A high-vacuum pump has a rotor wider than its inlet, so its housing must narrow above the blades. This part is that transition. It joins two 304L pieces permanently and leak-tight, and the joints must trap no gas on the vacuum side.

Take the barrel's top rim as zero, upward positive. The barrel is 196 mm outside and 190 mm in bore; a ledge inside it, 184 mm in bore, has its top at -1 mm. The inlet neck's foot is at +10 mm: 164 mm outside, 156 mm in bore, with a recess 160 mm across and 2 mm deep. Neck and barrel must end up on one axis.

The rotor blades are 182 mm across and their tops are at -5.2 mm. Gas from the neck has to reach their outer ends.

Air presses on the outside with 1 bar, and also pushes the pump against its chamber with 2.0 kN, which comes down through the neck. The inlet is baked at 100 °C. Quantity: 300 a year, one per pump.

The blades reach 13 mm further out than the neck's bore, so the underside is a cone. It opens from 156 mm at +7 mm to 184 mm at -1 mm, flush with the barrel's ledge. At the edge of the neck this leaves 12.2 mm over the blades; a flat roof level with the ledge would leave 4.2 mm and starve their outer ends.

The ring is turned from 304L, to weld to its neighbours and stand the bake. Turning also gives the steps that align the housing. A spigot 1 mm high enters the barrel's bore, and a lip 2 mm high enters the neck's recess, each with 0.04 mm of play all round. Both seams are TIG-welded from inside, so no crevice opens to the vacuum.

Outside, a second cone runs from 196 to 164 mm, and the wall between the cones is at least 4.3 mm. The 2.0 kN is 4 N per mm round the neck, 16.5 mm inside the barrel's wall: 4 x 16.5 x 6 / 4.3² = 21 MPa, far below yield.

The part in OpenSCAD (millimetres):

```openscad
// Shoulder.

$fn = 360;

SLIP = 0.08;
EDGE = 0.5;
BARREL_D = 196;
BARREL_BORE = 190;
NECK_D = 164;
NECK_BORE = 156;
NECK_LIP = 160;
Z_SHOULDER = 357;
Z_NECK = 367;
NOSE_STEP = 1;
SPACER_BORE = 184;
CHAMFER = 0.3;

top = Z_NECK - Z_SHOULDER;
spigot = BARREL_BORE - SLIP;
lip = NECK_LIP - SLIP;

// A profile to revolve, from [diameter, height] corners.
module half_section(corners) {
    polygon([for (c = corners) [c[0] / 2, c[1]]]);
}

rotate_extrude()
    half_section([
        [SPACER_BORE, -NOSE_STEP],
        [spigot - 2 * CHAMFER, -NOSE_STEP],
        [spigot, -NOSE_STEP + CHAMFER],
        [spigot, 0],
        [BARREL_D, 0],
        [BARREL_D, EDGE],
        [NECK_D, top],
        [lip, top],
        [lip, top + 2 - CHAMFER],
        [lip - 2 * CHAMFER, top + 2],
        [NECK_BORE, top + 2],
        [NECK_BORE, top - 3]
    ]);
```
